When a vise is opened, its screw must draw the front jaw along, and this part makes that link while letting the screw turn. From the jaw's flat nose, 61 mm in diameter, the screw's head rises with a 35 mm collar ending 0.4 mm below the surface, then a 26 mm neck up to 3.6 mm above it, then 35 mm diameter again; three M5 holes are tapped into the nose on a 46 mm circle, one at the top and the others 125° to either side of it. The pull is only the jaw's drag, taken as 100 N, the place is oily and full of filings, and 4,000 a year are fitted after the screw is in place.

A closed ring can't pass the 35 mm head, so the part is a horseshoe that slides onto the neck from the side. Its slot is 26.6 mm wide, 0.3 mm clear of the neck on each side, and overlaps the collar by 4.2 mm a side.

The neck leaves 3.6 mm above the nose. Plate of 3 mm fits with 0.6 mm free under the head, so the head never rubs on it from above, and it is ample for 100 N.

The outside is 60 mm, just within the nose, and leaves more than 4 mm of metal beyond the screw holes. Between slot and lower holes 2.8 mm remain. The corners of the mouth are rounded to 2 mm, which helps it onto the neck.

It is laser-cut from S235, because 4,000 flat plates a year don't need a press tool, then tumbled and zinc plated against damp.

CAD program (CadQuery, mm):

```python
"""Retainer. A horseshoe, open toward +y, which points down on the vise; z = 0 lies on the jaw's nose."""

from math import cos, radians, sin, sqrt
import cadquery as cq

SCREW_HOLES = {5: (5.5, 9.5), 6: (6.6, 11)}  # clearance and counterbore for ISO 4762
RETAINER_D, RETAINER_T, RETAINER_SLOT, RETAINER_TIP, RETAINER_PCD = 60, 3, 26.6, 2, 46  # slot and screws
RETAINER_SCREWS = [(RETAINER_PCD / 2 * sin(radians(a)), -RETAINER_PCD / 2 * cos(radians(a))) for a in (0, 125, -125)]

slot_r = RETAINER_SLOT / 2
tip_y = sqrt((RETAINER_D / 2) ** 2 - slot_r**2)  # where the slot meets the rim

plate = (
    cq.Workplane("XY")
    .moveTo(-slot_r, tip_y)
    .lineTo(-slot_r, 0)
    .threePointArc((0, -slot_r), (slot_r, 0))
    .lineTo(slot_r, tip_y)
    .threePointArc((0, -RETAINER_D / 2), (-slot_r, tip_y))
    .close()
    .extrude(RETAINER_T)
    .edges("|Z")
    .edges(">Y")
    .fillet(RETAINER_TIP)
    .faces(">Z")
    .workplane(origin=(0, 0, 0))
    .pushPoints(RETAINER_SCREWS)
    .hole(SCREW_HOLES[5][0])
)

result = plate
```
